- Supports the free end of a lantern's lifting crank on the right-hand air tube.
- Datum: the crank's pivot line; sideways distances from the lantern's centre.
- Crank: 2.5 mm wire, straight from about 43 to 54 mm out, then turned down. This part is slid over that turned end, round a 4 mm bend.
- Tube: centre 13 mm behind the pivot line and 62.7 mm out, 14.8 mm wide, 0.38 mm wall. A slot in its inner flank, which is rounded and lies about 56.5 mm out there, runs from 2.8 to 9.8 mm below the pivot line, centred 8.7 mm behind it, and takes sheet up to 1.25 mm thick.
- Motion: about 50° back and forth, a few times a day, dry.
- Load: 6 N in use, 23 N at worst, up or down.
- Outdoors; 200,000 a year.

The load is small but sits 8.7 mm in front of the tube's slot, so it twists whatever goes into it. With 1.21 mm sheet and a tongue 7 mm high, 23 N gives 23 × 8.7 = 200 N·mm, or about 66 MPa of shear. Plain DC01 steel is enough.

The plate stands square to the wire. Its pivot hole is 2.7 mm: 0.2 mm of play turns freely after tinning, and it also lets the thin plate pass round the wire's bend.

Behind the hole the sheet is folded once, outward, to form the tongue. It fills the slot's height and reaches about 4 mm into the tube, which sets the plate's height, angle and place from front to back for soldering. It has no shoulder, so it does not set how far out the plate sits. As drawn, the plate's outer face lies 0.7 mm past the start of the wire's bend, which leaves only 0.1 mm of the play, and 0.3 mm further out the crank would bind. The plate must therefore be held 1 mm further in while it is soldered; it is then clear of the bend, and the tongue still reaches about 3 mm into the tube. The outline round the hole is rounded at the front and top, 12 mm wide.

It is blanked with its hole, folded, tumbled to take off the burrs, and tinned.

The part in CadQuery (millimetres):

```python
"""Bearing plate.

The origin is on the pivot line at the plate's inner face, drawn 53.5 mm out from the lantern's centre but to be soldered 52.5 mm out; x points outward, y to the back and z up.
"""

import cadquery as cq

T_BRACKET = 1.21
PIVOT_HOLE = 2.7
WEB_Y = 8.1
TONGUE_Z = -6.3
TONGUE_H = 7
TONGUE = (TONGUE_Z - TONGUE_H / 2, TONGUE_Z + TONGUE_H / 2)  # goes into the tube
BEARING = [(-6, TONGUE[0], 6), (-6, 10, 6), (WEB_Y - 2, 10, 5.4), (WEB_Y - 2, TONGUE[1], 0.5), (WEB_Y - T_BRACKET, TONGUE[1], 0), (WEB_Y - T_BRACKET, TONGUE[0], 0)]
BEARING_TONGUE = [(TONGUE[1], 2 * T_BRACKET, 0), (TONGUE[1], 7, 0.6), (TONGUE[0], 7, 0.6), (TONGUE[0], 2 * T_BRACKET, 0)]  # the plate stands square to the lifter

# plate with the pivot hole
plate = (
    cq.Workplane("YZ")
    .polyline([(y, z) for y, z, _ in BEARING])
    .close()
    .moveTo(0, 0)
    .circle(PIVOT_HOLE / 2)
    .extrude(T_BRACKET)
)
for y, z, radius in BEARING:
    if radius:
        corner = cq.selectors.NearestToPointSelector((T_BRACKET / 2, y, z))
        plate = plate.edges("|X").edges(corner).fillet(radius)

# tongue
tongue = (
    cq.Workplane("XZ", origin=(0, WEB_Y, 0))
    .polyline([(out, z) for z, out, _ in BEARING_TONGUE])
    .close()
    .extrude(-T_BRACKET)
)
for z, out, radius in BEARING_TONGUE:
    if radius:
        corner = cq.selectors.NearestToPointSelector((out, WEB_Y + T_BRACKET / 2, z))
        tongue = tongue.edges("|Y").edges(corner).fillet(radius)

# quarter bend between the plate and the tongue
bend = (
    cq.Workplane("XZ", origin=(0, WEB_Y - T_BRACKET, 0))
    .center(0, TONGUE[0])
    .rect(T_BRACKET, TONGUE_H, centered=False)
    .revolve(90, (2 * T_BRACKET, 0, 0), (2 * T_BRACKET, -1, 0))
)

result = plate.union(bend).union(tongue)
```
